The green earth core of a motor's power lead must reach the casting through a connection that can be unplugged. You're designing the metal piece between the two.

Datum: motor axis, y up, and the flat face of a boss on the casting, on which the part lies. An M3 screw with a 6 mm serrated washer enters the boss at x 8.6, y 14.9. The core carries a standard push-on receptacle for a 2.8 x 0.5 mm tab, with a detent. It comes straight down along x = 0 through a slot 11 mm wide and covers the tab from y 24.3 down to y 17.8. Below, the round bearing hub of the casting has a radius of 12.2 mm. The push must not turn the part about its screw. It sits inside the motor at about 70 °C. Yearly need: 20,000.

The receptacle fixes thickness and blade: 0.5 mm sheet, 2.8 mm wide. Brass C260 conducts well and stamps cleanly, and tin keeps the contact sound against aluminium. The part stays flat, so a die of two stations makes it without a bend.

The blade stands on x = 0 and the screw 8.6 mm to the side, so pushing the receptacle on tries to turn the lug. The blade therefore runs on down to y 12.4, 0.2 mm above the bearing hub. Under the push this heel meets the hub, and the screw is relieved.

An arm 3.5 mm wide joins the blade to a 6.4 mm eye, which covers the whole washer. The screw hole is 3.2 mm. The blade's upper corners are cut by 0.7 mm to lead the receptacle on, and a 1.2 mm hole 1.5 mm below the tip, at y 22.8, catches its detent. A standard 2.8 x 0.5 mm tab has this hole 1.3 to 1.8 mm below the tip. With the hole 3 mm below, the detent would miss it by at least 1.2 mm and only friction would hold the earth core.

The part in CadQuery (millimetres):

```python
"""Earth lug. Lies under z = 0. Its blade points up the bracket's slot, and its heel meets the hub when the receptacle is pushed on."""

from math import cos, radians, sin
import cadquery as cq

LEAD_IN = 0.3
CLEAR = {2.2: 2.4, 2.5: 2.8, 3: 3.2}
EARTH_R = 17.2
EARTH_ANGLE = 60
BLADE_W, BLADE_T, BLADE_HEEL, BLADE_END = 2.8, 0.5, 12.4, 24.3  # flat tab 2.8 x 0.5, DIN 46244


def polar(r, angle):
    return r * cos(radians(angle)), r * sin(radians(angle))


eye = polar(EARTH_R, EARTH_ANGLE)
blade = (
    cq.Workplane("XY")
    .moveTo(0, (BLADE_HEEL + BLADE_END) / 2)
    .rect(BLADE_W, BLADE_END - BLADE_HEEL)
    .extrude(-BLADE_T)
    .edges("|Z")
    .edges(">Y")
    .chamfer(0.7)
)
arm = cq.Workplane("XY").moveTo(eye[0] / 2, eye[1]).rect(eye[0], 3.5).extrude(-BLADE_T)
ring = cq.Workplane("XY").moveTo(*eye).circle(3.2).extrude(-BLADE_T)

lug = (
    blade.union(arm)
    .union(ring)
    .edges("|Z")
    .filter(lambda e: e.Center().x < eye[0])
    .fillet(LEAD_IN)
)
lug = (
    lug.faces(">Z")
    .workplane(origin=(0, 0, 0))
    .pushPoints([eye])
    .hole(CLEAR[3])
    .pushPoints([(0, BLADE_END - 1.5)])  # the receptacle's detent catches here; a standard tab has it 1.3 to 1.8 below the tip
    .hole(2 * 0.6)
)

result = lug
```
